A slider on an umbrella's mast steers the boom through a strut. It is split in two; this is the front half. Datum: mast axis x = 0, strut on the minus side; y = 0 lies 140 mm below the upper stop's face; z = 0 is the joint plane.

- Mast: 47.7 mm over its paint. The slider runs freely, then clamps by an M8 hand knob along z at (-47, 120), whose nut sits in the rear half.
- Strut: 22.2 mm tube on an M6 pivot at (-97, 87.5), running 84 mm past it into the slider. It swings between 131.5 and 100.5 degrees from +x and is stopped at both ends. It pulls with up to 930 N.
- Handle: the user pulls down with up to 260 N. A separate grip bow, inner radius 22 mm about (43, 25) and (43, 115), has a 3.1 mm tongue in to radius 18 and a 9 mm wide bead at 17.3 to 19.85, both centred on z = 0.
- Nothing below y = -10, where a mast knob stands at the bottom of the travel.
- Outdoors; 40,000 a year.

Shell, strut socket and handle in one piece call for moulding. I use PA6-GF30, opened at the joint plane.

The bore is 48.3 mm, narrowing to 48.0 in the top 40 mm: 0.3 mm of running play that the knob can close. For that, the strut side is relieved 1.5 mm at the joint plane from y = 70 upward, so only the lug end draws in. The handle side stays bolted by two M5 bolts at x = 34.

The strut's socket has a 3.6 mm cheek. Half the pull on the M6 bolt gives 465 / (6 × 3.6) = 22 MPa. The socket's roof meets the strut's heel at one end of its swing, and a slanted face stops it at the other.

The hand opening is 30 × 120 mm. A groove in the handle's rim, open at the joint plane, takes the grip's tongue and bead, so closing the halves traps the grip. The socket's roof and the wall behind it are cored to keep the sections thin.

The part in CadQuery (millimetres):

```python
"""Slider front."""

from math import cos, degrees, radians, sin, tan
import cadquery as cq

DRAFT, CORE_DRAFT = 1, 0.6
WALL = 3.5                                   # of the nylon fittings
M5_HOLE = 5.3
M6_HOLE = 6.4
M8_HOLE = 8.4
PIVOT_Z = 2082
BOOM_R = 3500
TAIL_SLOPE = 28.5
SLEEVE_SLOPE = 24
TAIL_RUN = 126
SLEEVE_RISE = 56
SLIDER_Z, SLIDER_H, SLIDER_D, SLIDER_BORE = 1533, 140, 55.4, 48.3
PINCH_BORE, PINCH_L = 48, 40                 # as moulded: a running fit on the coated mast until the knob draws it shut
LUG, LUG_R, LUG_SLIT, LUG_SEAT, SLIT_FROM = cq.Vector(-47, 120), 19, 1.5, 17, 70
LOOP, LOOP_L, LOOP_R, LOOP_RIM, LOOP_H, GRIP_R, GRIP_TONGUE = cq.Vector(43, 70), 90, 15, 22, 10, 26.5, 1.6
SLIDER_BOLTS, ROOT_H = [(34, 6), (34, SLIDER_H - 6)], 9
STRUT_D = 0.875 * 25.4
STRUT_ROOM = 11.4
STRUT_FOOT, FORK_END, FORK_TOP, FORK_H = cq.Vector(-97, 87.5), 14, 22, 15
STRUT_HEEL, STRUT_FOLD, FORK_BOLT = 84, 31, cq.Vector(-35, 44.5)  # the fold lets boom and canopy tilt 40 degrees
STRUT_HEAD = cq.Vector(0, -34.5)


def polar(radius, angle):
    return cq.Vector(radius * cos(radians(angle)), radius * sin(radians(angle)))


def on_boom(slope):
    """Place on the boom's arc, x along it, seen from the front."""
    return cq.Location(BOOM_CENTRE + polar(BOOM_R, 90 + slope), cq.Vector(0, 0, 1), slope)


BOOM_CENTRE = cq.Vector(0, PIVOT_Z) - polar(BOOM_R - SLEEVE_RISE, 90 + SLEEVE_SLOPE)
TAIL = on_boom(TAIL_SLOPE) * cq.Location(cq.Vector(-TAIL_RUN, 0))
STRUT_SPAN = cq.Vector(*(TAIL * cq.Location(STRUT_HEAD)).toTuple()[0]) - STRUT_FOOT - cq.Vector(0, SLIDER_Z)
STRUT_SLOPE = degrees(STRUT_SPAN.getAngle(cq.Vector(1, 0)))
FORK = cq.Location(STRUT_FOOT, cq.Vector(0, 0, 1), STRUT_SLOPE)


def on_fork(u, v):
    """Point given along and across the strut."""
    return (FORK * cq.Location(cq.Vector(u, v))).toTuple()[0][:2]


def turned(*profile, plane="XZ"):
    """Solid of revolution about the plane's upright axis from (radius, height) corners."""
    return cq.Workplane(plane).polyline(profile).close().revolve(360, (0, 0, 0), (0, 1, 0))


def cone(radius, start, end, draft=DRAFT):
    """Round boss or core that narrows from z = start toward z = end."""
    return turned((0, start), (radius, start), (radius - abs(end - start) * tan(radians(draft)), end), (0, end))


def prism(corners, start, end, draft=DRAFT):
    """Boss or core of this outline that narrows from z = start toward z = end."""
    return cq.Workplane("XY", origin=(0, 0, start)).polyline(corners).close().extrude(end - start, taper=draft)


def loop_slot(radius, start, end, draft=DRAFT):
    """Slot around the handle's centre line that narrows from z = start toward z = end."""
    tip = radius - (end - start) * tan(radians(draft))
    return (
        cq.Workplane("XY", origin=(LOOP.x, LOOP.y, start))
        .slot2D(LOOP_L + 2 * radius, 2 * radius, 90)
        .workplane(offset=end - start)
        .slot2D(LOOP_L + 2 * tip, 2 * tip, 90)
        .loft(ruled=True)
    )


def loop_band(inner, outer, start, end):
    """Part of the handle's outer bow, between two radii."""
    height = end - start
    bow = (
        cq.Workplane("XZ", origin=(LOOP.x, LOOP.y, start))
        .polyline([(0, 0), (2 * GRIP_R, 0), (2 * GRIP_R, height), (height * tan(radians(DRAFT)), height)])
        .close()
        .extrude(SLIDER_H, both=True)
    )
    return loop_slot(outer, start, end).cut(loop_slot(inner, start, end, -DRAFT)).intersect(bow)


def fork_outline():
    """Cheek of the strut's socket."""
    corners = [on_fork(u, v) for u, v in ((-58, -FORK_TOP), (FORK_END, -FORK_TOP), (FORK_END, FORK_H), (-102, FORK_H))]
    points = [(-20, corners[3][1]), (-20, 85), (-28, 85), (-30, 56), *corners]
    cheek = cq.Wire.makePolygon([cq.Vector(*p) for p in points], close=True)
    rounded = [
        min(cheek.Vertices(), key=lambda v: (v.Center() - cq.Vector(*p)).Length)
        for p in ((-30, 56), corners[1])
    ]
    return cq.Workplane("XY").add(cheek.fillet2D(6, rounded)).toPending()


def strut_room():
    """The strut's heel lies against the socket's roof, and swings out below as the strut folds."""
    roof = STRUT_D / 2 + 0.05
    knee = cq.Vector(-roof * tan(radians(STRUT_FOLD / 2)), -roof)
    stop = knee + polar(10, -STRUT_FOLD)
    corners = [
        on_fork(u, v)
        for u, v in ((-STRUT_HEEL - 7, -roof), (knee.x, knee.y), (stop.x, stop.y), (stop.x - 14, -30), (30, -30), (30, 30))
    ]
    return prism([(-70, -5), (corners[0][0], -5), *corners], 0, STRUT_ROOM)


def lug_outline(radius, z):
    end = LUG.x + 2 * LUG_R - 4
    return (
        cq.Workplane("XY", origin=(0, 0, z))
        .moveTo(end, LUG.y - radius)
        .lineTo(end, LUG.y + radius)
        .lineTo(LUG.x, LUG.y + radius)
        .threePointArc((LUG.x - radius, LUG.y), (LUG.x, LUG.y - radius))
        .close()
    )


def lug_pocket():
    """Hollow of the lug, which widens upward."""
    radius, floor = LUG_R - WALL - 0.3, LUG_SLIT + WALL
    lower = lug_outline(radius, floor).val()
    upper = lug_outline(radius + LUG_SEAT * tan(radians(DRAFT)), floor + LUG_SEAT).val()
    return cq.Workplane(obj=cq.Solid.makeLoft([lower, upper], True))


def handle_root(x, y):
    """Ribs and bolt boss at one end of the handle."""
    return (
        cq.Workplane("XY", origin=(x, y, 0))
        .moveTo(-12, -3)
        .lineTo(-4.6098, -3)
        .threePointArc((0, -5.5), (4.996, -2.3))
        .lineTo(11, -2.3)
        .lineTo(11, 2.3)
        .lineTo(4.996, 2.3)
        .threePointArc((0, 5.5), (-4.6098, 3))
        .lineTo(-12, 3)
        .close()
        .extrude(ROOT_H, taper=DRAFT)
    )


def pinch_slit():
    """This half's 1.5 mm of a 3 mm gap; the knob closes 0.7 mm of the gap, which takes up the bore's running play."""
    return prism([(0, SLIT_FROM), (0, SLIDER_H + 1), (-70, SLIDER_H + 1), (-70, 100), (-38, SLIT_FROM)], 0, LUG_SLIT, 0)


def slider_half():
    """Half shell with the pinch lug, the strut's socket and the loop handle."""
    step = SLIDER_H - PINCH_L
    half = fork_outline().extrude(FORK_H, taper=DRAFT).cut(strut_room())

    # cores out the roof
    half = half.cut(
        cq.Workplane("XY")
        .pushPoints([on_fork(-30.5, -16.6)])
        .slot2D(59, 3.8, STRUT_SLOPE)
        .pushPoints([(-38, 52)])
        .slot2D(12, 3.8, 22)
        .extrude(STRUT_ROOM, taper=DRAFT)
    )

    half = half.union(lug_outline(LUG_R, LUG_SLIT).extrude(LUG_SEAT + 2 - LUG_SLIT, taper=DRAFT))
    half = half.cut(lug_pocket())

    # the handle's roots, with a boss in each
    for x, y in SLIDER_BOLTS:
        half = half.union(handle_root(x, y))

    half = half.union(
        cq.Workplane("XY", origin=(24, LOOP.y, 0))
        .box(LOOP.x - 23, LOOP_L + LOOP_RIM + LOOP_R, 3, centered=(False, True, False))
    )
    half = half.union(loop_band(LOOP_R - 1, LOOP_RIM, 0, LOOP_H))
    half = half.cut(loop_slot(LOOP_R, 0, LOOP_H, -DRAFT))
    half = half.cut(loop_band(LOOP_R + 2.2, LOOP_RIM - 2.1, 0, LOOP_H - 3))
    half = half.cut(loop_band(LOOP_R + 3, GRIP_R, 0, GRIP_TONGUE))

    half = half.union(
        turned((0, 0), (SLIDER_BORE / 2, 0), (SLIDER_D / 2, 0.6), (SLIDER_D / 2, SLIDER_H - 0.6),
               (SLIDER_BORE / 2, SLIDER_H), (0, SLIDER_H), plane="XY")
    )
    half = half.cut(
        turned((0, -1), (SLIDER_BORE / 2, -1), (SLIDER_BORE / 2, step - 2), (PINCH_BORE / 2, step),
               (PINCH_BORE / 2, SLIDER_H + 1), (0, SLIDER_H + 1), plane="XY")
    )
    half = half.cut(
        cq.Workplane("XY", origin=(0, 0, -SLIDER_D)).box(400, 400, SLIDER_D, centered=(True, True, False))
    )

    # cores out the wall behind the socket
    half = half.cut(
        prism([(-5.3, 4), (-5.3, 80), (-24.7, 80), (-24.7, 62.7826), (-28.6, 56), (-28.6, 43), (-33.5, 37.5),
               (-24.7, 26.8474), (-24.7, 4)], 0, STRUT_ROOM)
    )
    half = half.cut(pinch_slit())
    for place in (STRUT_FOOT, FORK_BOLT):
        half = half.cut(cone(M6_HOLE / 2 + 0.15, 0, FORK_H, CORE_DRAFT).translate(place))
    for x, y in SLIDER_BOLTS:
        half = half.cut(cone(M5_HOLE / 2 + 0.1, 0, ROOT_H, CORE_DRAFT).translate((x, y, 0)))
    return half


result = (
    slider_half()
    .union(cone(8, LUG_SLIT + WALL, LUG_SEAT).translate(LUG))
    .cut(cone(M8_HOLE / 2 + 0.2, LUG_SEAT, 0, CORE_DRAFT).translate(LUG))
)
```
